This part joins a drone's motor to the arm and also carries the motor's electronic controller below. Datum: the rotor's axis; the arm lies toward -x.

- On top sits the motor: a flat base 88 mm across with a 26 mm spigot, 2 mm deep, pointing down. Four M4 screws on a 36 mm circle, at 45° to the arm, enter it from below.
- Underneath is the arm's block, from x = -33 to -17 and 39 mm wide, with M4 threads at (-25, ±15). These screws end up under the motor's base.
- Four M3 posts for the controller hang on a 72 mm circle at 45°. Their studs are 4 mm long.
- Lift is 90 N and torque 2.8 N m; the motor's heat leaves through this part.
- 1,800 a year.

The screws into the block lie beneath the motor, so their heads must sink below the top face. An M4 countersink takes about 2.5 mm, which points to a 5 mm plate with as much metal again under the head. The same 5 mm gives the posts' studs full thread and spreads heat.

The blank is laser-cut from 6061-T6, then drilled, countersunk and tapped, and tumbled. It stays bare.

The shape follows the loads. A 46 mm disc backs the motor's screw circle, and a tongue 43 mm wide covers the arm's block. Four arms only 7 mm wide reach the posts, which carry little. At the screws into the block, lift gives 90 N x 25 mm; less both countersinks, a 24 x 5 mm section sees about 22 MPa.

A 26.3 mm hole clears the motor's spigot.

The model, in CadQuery:

```python
"""Motor plate. The motor's seat, metal to metal: it leads thrust and heat into the arm tube, and carries the controller's posts"""

import math
import cadquery as cq

M4_CLEAR = 4.5
MOUNT_X = -25
MOUNT_L = 16
MOUNT_W = 39
MOUNT_SCREW_Y = 15
PLATE_T, PLATE_BOSS, PLATE_ARM, PLATE_PLAY, COUNTERSINK = 5, 46, 7, 0.3, (9, 0.2)  # countersink: the head's diameter, how far it lies under the face
POST_R = 36
MOTOR_PCD = 36
PILOT_D = 26


def sin(degrees):
    return math.sin(math.radians(degrees))


def cos(degrees):
    return math.cos(math.radians(degrees))


def circle_of(radius, count, start=0):
    return [(radius * cos(start + 360 * k / count), radius * sin(start + 360 * k / count)) for k in range(count)]


POST_HOLES = circle_of(POST_R, 4, 45)
MOTOR_HOLES = circle_of(MOTOR_PCD / 2, 4, 45)
MOUNT_HOLES = [(MOUNT_X, side * MOUNT_SCREW_Y) for side in (-1, 1)]
COUNTERSINK_D = COUNTERSINK[0] + 2 * COUNTERSINK[1]

tongue = MOUNT_L / 2 - MOUNT_X
plate = cq.Workplane("XY").circle(PLATE_BOSS / 2).extrude(PLATE_T)
plate = plate.union(
    cq.Workplane("XY")
    .center(-tongue / 2, 0)
    .rect(tongue, MOUNT_W + 4)
    .extrude(PLATE_T)
    .edges("|Z")
    .fillet(4)
)
for angle in (45, -45):
    plate = plate.union(cq.Workplane("XY").slot2D(2 * POST_R + PLATE_ARM, PLATE_ARM, angle).extrude(PLATE_T))

plate = (
    plate.faces(">Z")
    .workplane(origin=(0, 0, PLATE_T))
    .hole(PILOT_D + PLATE_PLAY)
    .pushPoints(MOTOR_HOLES)
    .hole(M4_CLEAR)
    .pushPoints(POST_HOLES)
    .hole(3)
    .pushPoints(MOUNT_HOLES)
    .cskHole(M4_CLEAR, COUNTERSINK_D, 90)
)

result = plate
```
